- The chassis-side half of a left-hand mecanum wheel, 96 mm across.
- Datum: axle and the wheel's middle plane; z towards the chassis, x through the first roller.
- Nine steel pins, 3 x 51 mm, are centred at 38.5 mm radius and z 0, 45° to the axle. At the first roller they lean towards -y as z rises. This half must hold them firmly.
- Rollers: 44.0 mm long, 19 mm thick in the middle; they need 0.8 mm end play.
- Coupling: hexagon 7.95 across flats, 8.5 long; its 11 mm shoulder seats at z 9. Past the hexagon a 6.5 mm spigot runs on through this half to z -1.3. No rattle.
- The other half meets this one at z 0. It has a ring of 13.1 mm bore, 2 mm deep, round the centre, and a 7 mm long peg, 3.9 mm thick, at 18.5 mm radius, +36°.
- Five 2.9 x 13 tapping screws, heads 5.5 mm, enter from here at 20.3 mm radius, the first at 0°, and reach z -10.6.
- Loads: 57 N a wheel, 0.6 N m, knocks of 100 N along a pin.
- The chassis wall is at z 35. 4,000 a year.

Nine slanted seats, a hexagon and five screw wells in one piece, 4,000 times a year, justify a mould. ABS is tough enough for knocks.

A faceted flange, 1.8 mm thick, carries nine lugs. Each seat is blind, takes 3.1 mm of the pin, and is 2.92 mm wide, so the 3 mm pin is pressed tight. Towards the middle plane the seat is open along the axle, so the piece leaves its mould without slanted slides. A gusset, 1.6 to 2 mm wide with its draft, ties each lug to the drum. I estimate that 100 N along a pin moves the lug 0.5 mm.

The centre boss is 9 mm deep, to seat the shoulder. Its socket is 8.24 mm across flats at the mouth, with draft. Two small ribs on each flat overlap the coupling's hexagon by 0.04 mm and take up the play.

The screw wells are 6.4 mm wide and leave 2.4 mm under each head, which puts the 13 mm screws' tips at z -10.6.

The part in build123d (millimetres):

```python
"""Inner hub left."""

import functools
from math import cos, radians, sin, tan
from build123d import *

WHEEL_D, WHEEL_W = 96, 45
M3_CLEAR = 3.4
ROLLERS = 9
ROLLER_ANGLE = 45
ROLLER_D = 19
ROLLER_R = (WHEEL_D - ROLLER_D) / 2
CORE_L = 43.6
THRUST_H = 0.2
END_PLAY = 0.8
PIN_D, PIN_L, PIN_CHAMFER = 3, 51, 0.4
HUB_WALL, DRAFT = 1.8, 1
RECESS_R, RECESS_Z, RIDGE_R, CROWN_SLOPE = 24.6, 19.3, 29.5, 6
DRUM_R = 26.5
RIM_CORNER, FLARE_END, EDGE_BLEND, RIDGE_BLEND = (35, 12), (-3.7, -8.3), 0.7, 2
VALLEY_AT, VALLEY_HEADING, VALLEY_DIP, LUG_FLANK, ROOF_FLANK = (31.5, 24, 15.9), 23, 27, 36, 14
LUG_R, LUG_FACE, LUG_WALL, LUG_ROOT_X = 4.1, CORE_L / 2 + THRUST_H + END_PLAY / 2, 3.7, 30
TIGHT_SEAT, LOOSE_SEAT, SEAT_GAP, SEAT_LEAD = PIN_D - 0.08, PIN_D + 0.12, 0.25, 0.3  # a pin is pressed home in the inner half and slides into the outer
RIB_ANGLE, RIB_W, RIB_DRAFT, RIB_FOOT, RIB_TIP = 32, 2, 0.6, 2, (38, 13.5)  # a gusset from the drum to each lug: 100 N along the pin moves the lug 0.5
INNER_FLOOR = 9
INNER_WEB = 1.8
HEX_AF = 8
HEX_PLAY = 0.05
HEX_BOSS_D = 13
CRUSH_D, CRUSH_L, CRUSH_PITCH, CRUSH = 0.8, 4.5, 3, 0.04  # two ribs on each flat of the socket grip the coupling's hexagon
KEY_R = 18.5
KEY_ANGLE = 36
KEY_D = 4
ROOT_BLEND = 0.7
HUB_SCREW_R = 20.3
WELL_D = 6.4
WELL_FLOOR = 2.4
SPOKES = 5
BASE = (Align.CENTER, Align.CENTER, Align.MIN)


def polar(r, angle):
    return r * cos(radians(angle)), r * sin(radians(angle))


def lean(height, angle=DRAFT):
    return height * tan(radians(angle))


ROLLER_PLANE = Plane((ROLLER_R, 0, 0), x_dir=(1, 0, 0), z_dir=(0, *polar(1, ROLLER_ANGLE)))


def round_hub(shape):
    return [Rot(0, 0, 360 / ROLLERS * k) * shape for k in range(ROLLERS)]


def notch(wall):
    """The V between a lug's back and the roof over the next roller; both flanks are lowered by the wall."""
    run, rise = polar(1, VALLEY_DIP)
    plane = Plane(VALLEY_AT, x_dir=(*polar(1, VALLEY_HEADING + 90), 0), z_dir=(*polar(run, VALLEY_HEADING), -rise))
    a, b = tan(radians(LUG_FLANK)), tan(radians(ROOF_FLANK))
    low_a, low_b = wall / cos(radians(LUG_FLANK)), wall / cos(radians(ROOF_FLANK))
    u, left, right = (low_b - low_a) / (a + b), -17, 16
    with BuildPart() as wedge:
        with BuildSketch(plane.offset(-17.5)):
            Polygon((left, -a * left - low_a), (u, b * u - low_b), (right, b * right - low_b), (right, 16), (left, 16), align=None)
        extrude(amount=38)
    return wedge.part


@functools.cache
def crown(wall=0.0):
    """All that lies under the hub's faceted face; with a wall, the room under the flange."""
    top, reach = WHEEL_W / 2 - wall, WHEEL_D / 2
    edge = (DRUM_R, top - (RIDGE_R - DRUM_R) * 0.8) if wall else (RECESS_R, RECESS_Z)
    foot = (DRUM_R - lean(edge[1]), 0) if wall else (RECESS_R, 0)
    with BuildPart() as body:
        with BuildSketch(Plane.XZ) as section:
            Polygon(foot, (reach, 0), (reach, top - lean(reach - RIDGE_R, CROWN_SLOPE)), (RIDGE_R, top), edge, align=None)
            fillet(section.vertices().sort_by(Axis.Y)[-1], RIDGE_BLEND)
        revolve(axis=Axis.Z)
        add(round_hub(notch(wall)), mode=Mode.SUBTRACT)
    return body.part


def lug():
    """A round-nosed ear, square to the pin."""
    valley, nose = ROLLER_PLANE.to_local_coords(Vector(VALLEY_AT)), polar(LUG_R, 80)
    with BuildPart() as ear:
        with BuildSketch(ROLLER_PLANE.offset(LUG_FACE)):
            with BuildLine():
                tip = ThreePointArc(polar(LUG_R, -60), (LUG_R, 0), nose)
                flare = TangentArc(tip @ 0, FLARE_END, tangent=-(tip % 0))
                Polyline(flare @ 1, (LUG_ROOT_X - ROLLER_R, FLARE_END[1]), (valley.X, valley.Y), nose)
            make_face()
        extrude(amount=2 * LUG_WALL)
    return ear.part


def pin_seat(tight):
    """Takes the pin's end one diameter deep. The ground presses the pin into its closed sides. Toward the other half a wall along the axle
    lies against the pin's chamfer, so that the halves close and leave their moulds along the axle."""
    r, gap = (TIGHT_SEAT / 2, 0) if tight else (LOOSE_SEAT / 2, SEAT_GAP)
    y, z = polar(PIN_L / 2 + gap, ROLLER_ANGLE)
    wall_y, _ = polar(PIN_L / 2 + PIN_D / 2 - PIN_CHAMFER + 0.6 * gap, ROLLER_ANGLE)
    with BuildPart() as seat:
        with BuildSketch(ROLLER_PLANE.offset(PIN_L / 2 + gap)) as end:
            Circle(r)
        extrude(amount=-2 * PIN_D)
        extrude(end.sketch, amount=3 * PIN_D, dir=(0, 0, -1))
        with BuildSketch(Plane.YZ.offset(ROLLER_R)):
            Polygon((y, z), (y - PIN_D, z - PIN_D), (y, z - 2 * PIN_D), align=None)
        extrude(amount=r, both=True)
        with BuildSketch(ROLLER_PLANE.offset(LUG_FACE - SEAT_LEAD)):
            SlotCenterPoint((0, 0.4 * PIN_D), (0, 0), 2 * r + 4 * SEAT_LEAD)
        extrude(amount=2 * SEAT_LEAD + 0.1, taper=45)
        split(bisect_by=Plane((0, wall_y, z - PIN_D / 2), z_dir=(0, -1, -lean(1))))
    return seat.part


def gusset():
    """Ties a lug to the drum, under the valley behind it."""
    tip_r, tip_z = RIB_TIP
    with BuildPart() as rib:
        with BuildSketch(Plane.XY.offset(WHEEL_W / 2)), PolarLocations((RECESS_R + 1 + tip_r) / 2, 1, RIB_ANGLE):
            Rectangle(tip_r - RECESS_R - 1, RIB_W)
        extrude(amount=RIB_FOOT - WHEEL_W / 2, taper=RIB_DRAFT)
        run, rise = tip_r - DRUM_R, tip_z - RIB_FOOT
        split(bisect_by=Plane((*polar(tip_r, RIB_ANGLE), tip_z), z_dir=(*polar(-rise, RIB_ANGLE), run)))
    return rib.part


@functools.cache
def flange():
    """The faceted flange with its nine lugs, on a drum that reaches the middle plane. The creases between its facets stay sharp"""
    corner, valley = Vector(RIM_CORNER), Vector(VALLEY_AT)
    along_rim = (corner.rotate(Axis.Z, 360 / ROLLERS) - Vector(VALLEY_AT[:2])).normalized()
    under_lug = Vector(VALLEY_AT[:2]) - along_rim * 5.5
    with BuildPart() as part:
        with BuildSketch():
            Polygon(*[p.rotate(Axis.Z, 360 / ROLLERS * k) for k in range(ROLLERS) for p in (corner, under_lug)], align=None)
        extrude(amount=WHEEL_W / 2)
        add(crown(HUB_WALL), mode=Mode.SUBTRACT)
        add(round_hub(lug()) + round_hub(gusset()))
        add(crown(), mode=Mode.INTERSECT)
        for spot in (valley + along_rim * 2 + (0, 0, 1), valley + (3, -0.7, 0)):  # on the roof's rim, then on the lug's
            fillet([part.edges().sort_by_distance(spot.rotate(Axis.Z, 360 / ROLLERS * k))[0] for k in range(ROLLERS)], EDGE_BLEND)
    return part.part


def make_inner_hub_right():
    r, under = RECESS_R - lean(RECESS_Z - INNER_FLOOR), INNER_FLOOR - INNER_WEB
    with BuildPart() as hub:
        add(flange())
        add(round_hub(pin_seat(tight=True)), mode=Mode.SUBTRACT)
        with BuildSketch(Plane.XZ) as web:  # web and centre boss
            Polygon((0, 0), (HEX_BOSS_D / 2 - 0.05, 0), (HEX_BOSS_D / 2 + 0.07, under), (r - 0.3, under), (r - 0.15, 0), (RECESS_R, 0),
                    (RECESS_R, RECESS_Z), (r, INNER_FLOOR), (0, INNER_FLOOR), align=None)
            fillet(web.vertices().filter_by_position(Axis.Y, under - 0.1, INNER_FLOOR + 0.1).sort_by(Axis.X)[1:], ROOT_BLEND)
        revolve(axis=Axis.Z)
        with BuildSketch(Plane.XY.offset(under)):
            with PolarLocations(HUB_SCREW_R + 0.5, SPOKES):
                SlotOverall(WELL_D + 4.6, WELL_D + 3.6)
            with Locations(polar(KEY_R, -KEY_ANGLE)):
                Circle(KEY_D / 2 + 1.8)
        extrude(amount=-under, taper=DRAFT)
        with BuildSketch(Plane.XY.offset(INNER_FLOOR)):
            with PolarLocations(HUB_SCREW_R, SPOKES):
                Circle(WELL_D / 2)
        extrude(amount=WELL_FLOOR - INNER_FLOOR, taper=DRAFT, mode=Mode.SUBTRACT)
        with PolarLocations(HUB_SCREW_R, SPOKES):
            Hole(M3_CLEAR / 2, WELL_FLOOR)
        with Locations(polar(KEY_R, -KEY_ANGLE)):
            Cone(KEY_D / 2 + 0.03, KEY_D / 2 + 0.03 + lean(INNER_FLOOR), INNER_FLOOR, align=BASE, mode=Mode.SUBTRACT)
        with BuildSketch(Plane.XY.offset(INNER_FLOOR)):  # hexagon socket for the coupling, 8.24 across flats at the mouth
            RegularPolygon(HEX_AF / 2 + 0.12, 6, major_radius=False)
        extrude(amount=-INNER_FLOOR, taper=DRAFT / 2, mode=Mode.SUBTRACT)
        with PolarLocations((HEX_AF - HEX_PLAY + CRUSH_D) / 2 - CRUSH, 6, 30), GridLocations(0, CRUSH_PITCH, 1, 2):
            Cylinder(CRUSH_D / 2, CRUSH_L, align=BASE)
            with Locations((0, 0, CRUSH_L)):
                Cone(CRUSH_D / 2, CRUSH_D / 8, 1, align=BASE)
    return hub.part


with BuildPart() as hub:
    add(mirror(make_inner_hub_right(), Plane.XZ, mode=Mode.PRIVATE))

result = hub.part
```
